A track wheel on a hand-carried robot turns on two ball bearings. We need the fixed piece inside them.

1. The bearings have a 12 mm bore and are 8 mm wide. Their outer faces lie 15 mm either side of the wheel's middle. Each inner ring is 17.1 mm in diameter at its shoulder.
2. The piece is clamped between two flat plates, 44 mm apart and centred on the wheel.
3. An M8 bolt passes through it and the plates. It is tightened to 10 N m, about 6 kN.
4. A drop off a kerb puts 1.8 kN on the wheel, shared by both bearings.
5. It must hold the inner rings apart and keep them from turning on it. Low mass matters.
6. Mud and water reach the wheel. Quantity: 400 a year.

The plates set the length at 44 mm, and the bolt sets the bore at 8.2. The outside is 12.01 mm, a light press in the bearings, with a 0.5 mm chamfer at each end to start them. Between the bearings a collar 16 mm in diameter and 14 long sets their distance. It stays below the 17.1 mm shoulder, so it touches only the inner rings.

Each bearing passes 900 N to the sleeve, 11 mm inside the plate. The tube's section modulus is 133 mm³, so it bends at 900 x 11 / 133 = 74 MPa. The bolt adds 6 kN / 60 mm² = 100 MPa of compression. Together they stay below the 240 MPa at which 6061-T6 yields, and aluminium has a third of steel's mass. I turn it from bar in two set-ups, one for each end.

The model, in FreeCAD:

```python
"""Long sleeve."""

import FreeCAD as App
import Part
from FreeCAD import Vector

WHEEL_W = 30
BEARINGS = {"6001": (12, 28, 8, 17.1), "6801": (12, 21, 5, 14.9), "6802": (15, 24, 5, 17.9), "6803": (17, 26, 5, 19.9)}  # bore, outside, width, inner ring
SLEEVE_D, SLEEVE_COLLAR, AXLE_HOLE = 12.01, 16, 8.2
LEAD_IN = 0.5
PLATE_GAP = 56
HOLDER_T = 6


def sleeve_profile(length):
    collar = WHEEL_W / 2 - BEARINGS["6001"][2]
    end = [(SLEEVE_COLLAR / 2, collar), (SLEEVE_D / 2, collar), (SLEEVE_D / 2, length / 2 - LEAD_IN), (SLEEVE_D / 2 - LEAD_IN, length / 2), (AXLE_HOLE / 2, length / 2)]
    return end + [(r, -z) for r, z in end[::-1]]


profile = sleeve_profile(PLATE_GAP - 2 * HOLDER_T)

points = [Vector(r, 0, z) for r, z in profile]
face = Part.Face(Part.makePolygon(points + points[:1]))
body = face.revolve(Vector(0, 0, 0), Vector(0, 0, 1), 360)

result = body
Part.show(result)
```
